At each rear top corner of a printer's frame, two flat aluminium plates lie one above the other. An M5 screw passes through both and into the upright below. Nothing holds the plates apart, so tightening the screw would bend them together. This part prevents that.

- Gap to hold: 12 mm, between parallel faces.
- The screw is M5, and the plates' holes are 5.5 mm.
- The plates are 20 mm square round the screw.
- A drive belt runs between the plates on both sides of the screw, as near as 5.7 mm to its axis. It must not rub.
- Clamping force: about 3 kN.
- It is threaded on the screw by hand during assembly.
- Quantity: six a year.

The part is a short column, loaded only in compression. A turned 6061-T6 sleeve does this and comes off the bar in one setting, with its two ends parallel.

Its length is the gap, 12 mm. The bore is 5.3 mm, which slides over an M5 screw and still keeps the sleeve close to its axis. With 8 mm outside, the ring has 28 mm² of section, so 3 kN gives 106 MPa, well under the alloy's yield of about 270 MPa. At a length of one and a half diameters it cannot buckle. The 8 mm outside also stays 1.7 mm clear of the belt.

One end of the bore has a 0.3 mm chamfer, which helps the screw find its way in.

The model, in CadQuery:

```python
"""Corner sleeve."""

import cadquery as cq

PROFILE = 20
LEAD_IN = 0.3
CORNER_T = 4
SPACER_D, SPACER_BORE = 8, 5.3
CORNER_SLEEVE = PROFILE - 2 * CORNER_T
height = CORNER_SLEEVE

result = (
    cq.Workplane("XY")
    .circle(SPACER_D / 2)
    .extrude(height)
    .faces(">Z")
    .workplane()
    .cskHole(SPACER_BORE, SPACER_BORE + 2 * LEAD_IN, 90)
)
```
